- Joins a small lead-screw actuator to the root of a robot finger; ten in each robot, 5,000 a year.
- At the finger it turns on a 2 mm pin. As the finger bends through 85 degrees, this pin moves on an 8.85 mm radius round the knuckle, between 6.5 and 8.85 mm to its side.
- At the actuator it turns on a 2 mm pin in a clevis with a 1.7 mm slot. The actuator's axis runs 7 mm beside the knuckle.
- With the finger straight, the finger pin stands 6 mm behind the knuckle. The actuator's case begins 20 mm behind it, and the clevis reaches 3.6 mm behind its own pin.
- Force up to 140 N, push and pull. The lead screw tolerates little side load.

Length is the one real choice. The finger's pin wanders up to 1.85 mm off the actuator's axis, and a longer link leans less. But with the finger straight the clevis must stay clear of the case: 6 + 10 + 3.6 = 19.6 mm, against 20. So 10 mm between the pins is about the longest that fits. It leans 11 degrees at most, which puts 26 N of side load on the rod at full force.

The link is a flat strip of 1.5 mm stainless sheet, which runs in the 1.7 mm slot with 0.1 mm on each side. The ends are round, 4.4 mm wide, with 2.1 mm holes for the pins. Beside a hole 3.4 mm² of steel remains, so 140 N gives about 40 MPa.

Laser cutting makes outline and holes in one pass, many from a sheet. Tumbling takes off the burrs that would scrape in the clevis.

The part in CadQuery (millimetres):

```python
"""Push link. The origin lies in the hole for the finger's pin, not in the knuckle; Z points to the actuator's pin."""

import cadquery as cq

PUSH_LINK = 10
end = PUSH_LINK

link = (
    cq.Workplane("YZ", origin=(-0.75, 0, 0))
    .pushPoints([(0, end / 2)])
    .slot2D(end + 2 * 2.2, 2 * 2.2, 90)
    .pushPoints([(0, z) for z in (0, end)])
    .circle(2.1 / 2)
    .extrude(1.5)
)

result = link
```
